A wall-mounted resistor gives off 160 W at up to 340 C and 780 V, and this part must let the air through while keeping out a 12 mm finger. From its underside, its centre line and the wall, it fits over four steel ears whose outer faces lie 50.1 to each side, with M5 threads at heights 10.5 and 334.5, depth 22, and ear tops at height 343.4; a gland shelf 56 wide reaches out to depth 44 at height 6, and a guard lip 76 wide, its top at height 337, reaches out to depth 15.7. As the cover slides on from the front, its top passes over a tie rod on the centre line, at depth 59, whose cap nut ends at height 336. One person fits it, it also takes a 3.2 mm rivet for a sign at height 35.5 and an M4 earth stud in its bottom, it may stand no more than 115 off the wall and 125 wide, and 2,000 are made a year without large press tools.

I fold it from one blank of 1 mm galvanised steel, turret punched with stock square tools and bent on a brake. It measures 105 x 345 x 93 mm.

- Top and bottom fold from the front. Their 18 mm lips tuck inside the sides, so each M5 screw ties two layers together and no corner needs a weld.
- The top's underside is at 344, just above the ears. The 1 mm inside bends of its lips come to rest on the ears' outer corners, so the loose cover hangs only 0.2 mm low. The 6 mm screw holes allow 0.5 mm, so the screws start without a nudge.
- The vents are 10.5 mm square, which stops a 12 mm finger. Webs are at least 2.1 mm, over twice the sheet.
- The bottom is notched round the gland shelf.
- A lip at the rear of the top has a finger at each end that meets the guard lip and sets the depth.

CAD program (build123d, mm):

```python
"""Cover. Heights (z) count from its underside, depths (y) from its front, which stands 100 off the wall."""

from math import pi
from build123d import *

DOWN = (Align.CENTER, Align.CENTER, Align.MAX)
M4 = 4
K_FACTOR = 0.38  # every bend's inside radius is the sheet's thickness
DEDUCTION = 4 - pi / 2 * (1 + K_FACTOR)  # of a square bend, in thicknesses
WIDTH, HEIGHT, DEPTH, COVER_T = 105, 345, 93, 1
FOLD_W, CORNER_GAP = 90, 2.4  # top and bottom hang on the front by this width, between the corner slots
LIP, LIP_GAP = 18, 0.2  # lips of top and bottom, inside the sides
LIP_X = WIDTH / 2 - COVER_T - LIP_GAP
NOTCH_W, NOTCH_Y, NOTCH_CHAMFER = 60, 79.5, 5
REAR_LIP_W, REAR_LIP_Y = 54, 84
REAR_LIP = 6.5  # it passes over the tie rod
STOP_W = 8
STOP_H = 3
GLAND_NOTCH_Y = 54  # the bottom clears the gland shelf
SCREW_Y, SCREW_EDGE, SCREW_HOLE = 78, 10.5, 6
SCREW_ZS = (SCREW_EDGE, HEIGHT - SCREW_EDGE)
VENT, VENT_PITCH, VENT_STAGGER = 10.5, 13.6, 5.2
FRONT_ROWS, FRONT_Z = 20, 65.4
SIDE_ROWS, SIDE_Y, SIDE_Z = 19, 65.5, 66.4
GRID_PITCH, GRID_Y = 12.6, 18
GRID_XS = [c * GRID_PITCH for c in range(-3, 4)]
TOP_ROWS = (6, 5, 6, 6, 6, 5, 6)  # vents in each column; the last of the middle three run over the rear lip's bend
BOTTOM_ROWS = (4, 3, 3, 3, 3, 3, 6)
COVER_STUD = (GRID_XS[0], 72)  # in the bottom, for the cover's earth lead
FRONT_VENTS = [(c * VENT_PITCH, FRONT_Z + (c == 0) * VENT_STAGGER + r * VENT_PITCH) for c in (-1, 0, 1) for r in range(FRONT_ROWS)]
SIDE_VENTS = [(SIDE_Y + c * VENT_PITCH, SIDE_Z + c * VENT_STAGGER + r * VENT_PITCH) for c in (0, 1) for r in range(SIDE_ROWS)]
TOP_VENTS, BOTTOM_VENTS = ([(x, GRID_Y + r * GRID_PITCH) for x, n in zip(GRID_XS, rows) for r in range(n)] for rows in (TOP_ROWS, BOTTOM_ROWS))
LIP_VENT = max(y for _, y in TOP_VENTS) + VENT / 2 - REAR_LIP_Y + DEDUCTION * COVER_T  # how far they reach down the rear lip
RIVET_Z = 35.5
RIVET_HOLE = 3.3


def folded(t, *corners):
    """Section of a bent sheet, from its outside corners taken anticlockwise."""
    with BuildSketch() as section:
        with BuildLine():
            FilletPolyline(*corners, radius=2 * t)
            offset(amount=t, side=Side.LEFT)
        make_face()
    return section.sketch


def patch(u0, u1, v0, v1, mode=Mode.ADD):
    """Adds a rectangle between two limits each way to the open sketch."""
    with Locations((u0, v0)):
        Rectangle(u1 - u0, v1 - v0, align=Align.MIN, mode=mode)


x, n, root = WIDTH / 2, NOTCH_W / 2, 2 * CORNER_GAP
with BuildPart() as cover:
    with BuildSketch(Plane.XZ.offset(-CORNER_GAP)):  # top and bottom with their lips
        add(folded(COVER_T, (LIP_X, HEIGHT - LIP), (LIP_X, HEIGHT), (-LIP_X, HEIGHT), (-LIP_X, HEIGHT - LIP)))
        add(folded(COVER_T, (-LIP_X, LIP), (-LIP_X, 0), (LIP_X, 0), (LIP_X, LIP)))
    extrude(amount=DEPTH - CORNER_GAP, dir=(0, 1, 0))
    with BuildSketch(Plane.XY.offset(HEIGHT)):  # the top's notch, chamfered at its mouth
        patch(-n, n, NOTCH_Y, DEPTH)
        with Locations((0, DEPTH - NOTCH_CHAMFER / 2)):
            Trapezoid(NOTCH_W + 2 * NOTCH_CHAMFER, NOTCH_CHAMFER, 45, rotation=180)
    extrude(amount=-COVER_T, mode=Mode.SUBTRACT)
    with BuildSketch(Plane.YZ):  # rear lip
        add(folded(COVER_T, (REAR_LIP_Y, HEIGHT - REAR_LIP - STOP_H), (REAR_LIP_Y, HEIGHT), (NOTCH_Y, HEIGHT)))
    extrude(amount=REAR_LIP_W / 2, both=True)
    with Locations((0, REAR_LIP_Y - COVER_T / 2, HEIGHT - REAR_LIP)):
        Box(REAR_LIP_W - 2 * STOP_W, COVER_T, STOP_H, align=DOWN, mode=Mode.SUBTRACT)
    with BuildSketch(Plane.YZ):  # folds to the front
        add(folded(COVER_T, (root, HEIGHT), (0, HEIGHT), (0, 0), (root, 0)))
    extrude(amount=FOLD_W / 2, both=True)
    with BuildSketch(Plane.XY.offset(HEIGHT / 2)):  # front and sides
        add(folded(COVER_T, (-x, DEPTH), (-x, 0), (x, 0), (x, DEPTH)))
    extrude(amount=HEIGHT / 2 - CORNER_GAP, both=True)
    with BuildSketch(Plane.XZ):
        with Locations(FRONT_VENTS):
            Rectangle(VENT, VENT)
        with Locations((0, RIVET_Z)):
            Circle(RIVET_HOLE / 2)
    extrude(amount=-COVER_T, mode=Mode.SUBTRACT)
    with BuildSketch(Plane.YZ):  # the right side is like the left
        with Locations(SIDE_VENTS):
            Rectangle(VENT, VENT)
        with Locations([(SCREW_Y, z) for z in SCREW_ZS]):
            Circle(SCREW_HOLE / 2)
    extrude(amount=x, both=True, mode=Mode.SUBTRACT)
    with BuildSketch(Plane.XY.offset(HEIGHT)):
        with Locations(TOP_VENTS):
            Rectangle(VENT, VENT)
    extrude(amount=-LIP_VENT, mode=Mode.SUBTRACT)
    with BuildSketch():
        with Locations(BOTTOM_VENTS):
            Rectangle(VENT, VENT)
        with Locations(COVER_STUD):
            Circle(M4 / 2)
        patch(-n, n, GLAND_NOTCH_Y, DEPTH)
    extrude(amount=COVER_T, mode=Mode.SUBTRACT)

result = cover.part
```
